The picking tool of a robot arm stands on a Ø25 aluminium tube with a 2 mm wall, and this foot holds the tube on the arm's ISO 9409-1-50-4-M6 flange. That flange has a Ø31.5 recess, 6 deep, four M6 threads on a 50 mm circle at 45°, and a Ø6 dowel on that circle at 0°, standing 6 mm high. The tool's tip is 261 mm above the flange's face and 86 mm off its axis, and may be caught with 150 N from any side. Two cables, 2.5 and 3 mm thick, come up through the middle. The tube must always return to the same angle. 100 feet a year, for damp air.

The catch load gives 150 × 0.261 = 39 N m of tilting at the face and 13 N m of twist. I turn the foot from 6061 and anodise it.

A spigot of Ø31.46, 5 long, centres it in the recess. The flange is Ø63 and 6 thick, with four holes for M6 screws and a Ø6.1 hole over the dowel.

The tube needs a deep socket, but a tall collar would cost length. So the socket also uses the spigot: it runs from 14 above the face to 2 below, 16 in all. The tube is bonded there, and the twist puts only 13,000 / (12.5 × 1,257) = 0.8 MPa on the adhesive. The tilting asks more: taken wholly as shear along the tube, it peaks at 39,000 / (π × 12.5² × 16) = 5 MPa. So the adhesive is a structural epoxy, which bears about 20 MPa on aluminium. A Ø3 pin hole through the collar fixes the angle while the adhesive sets, and afterwards backs it up.

The collar is Ø31, which leaves the screw heads about 4 mm clear. A Ø16 hole in the socket's floor passes the cables.

CAD program (build123d, mm):

```python
"""Mast foot."""

import math
from build123d import *

PIN_D = 3
FIT = 0.04
FLANGE_PCD = 50
FLANGE_PILOT = 31.5
MAST_D = 25
MAST_FOOT_T = 6
CLEAR = {2.5: 2.9, 3: 3.4, 4: 4.5, 5: 5.5, 6: 6.6, 8: 9, 10: 11}


def polar(radius, angle):
    return radius * math.cos(math.radians(angle)), radius * math.sin(math.radians(angle))


def circle_of(pcd, count, start=0):
    return [polar(pcd / 2, start + 360 * k / count) for k in range(count)]


def chamfered(rows):
    """Corners (radius, z) of a turned section given as (diameter, z) or (diameter, z, chamfer)."""
    points, corners = [Vector(row[0] / 2, row[1]) for row in rows], []
    for k, (row, p) in enumerate(zip(rows, points)):
        sides = (points[k - 1], points[(k + 1) % len(points)])
        corners += [p + (q - p).normalized() * row[2] for q in sides] if len(row) > 2 else [p]
    return [(p.X, p.Y) for p in corners]


def half_section(rows):
    """The sketch that a turned piece is revolved from."""
    return Plane.XZ * Face(Wire.make_polygon(chamfered(rows)))


def axis_at(origin, way, x_dir=None):
    """A place whose z points along way."""
    return Plane(origin=origin, x_dir=x_dir, z_dir=way).location


def blind_hole(d, depth):
    """A flat-ended cutter for a plain hole, from z = 0 down."""
    return Solid.make_cylinder(d / 2, depth + 1, Plane.XY.offset(-depth))


MAST_FOOT = [(16, -5), (FLANGE_PILOT - FIT, -5, 0.5), (FLANGE_PILOT - FIT, 0), (63, 0, 0.3), (63, MAST_FOOT_T, 0.5), (31, MAST_FOOT_T), (31, 14, 1), (MAST_D + 0.1, 14, 0.5), (MAST_D + 0.1, -2), (16, -2)]
MAST_FOOT_HOLES = [(Pos(x, y, MAST_FOOT_T), CLEAR[6], MAST_FOOT_T) for x, y in circle_of(FLANGE_PCD, 4, 45)] + [(Pos(FLANGE_PCD / 2, 0, MAST_FOOT_T), 6.1, MAST_FOOT_T)]
MAST_PIN = axis_at((0, 15.5, 10.5), (0, 1, 0))  # clocks the mast in its foot
FOOT_PINS = [(MAST_PIN, PIN_D, 4)]
rows = MAST_FOOT
taps = ()
holes = MAST_FOOT_HOLES + FOOT_PINS

with BuildPart() as piece:
    revolve(half_section(rows), Axis.Z)
    for at, d, depth in (*taps, *holes):
        add(at * blind_hole(d, depth), mode=Mode.SUBTRACT)

result = piece.part
```
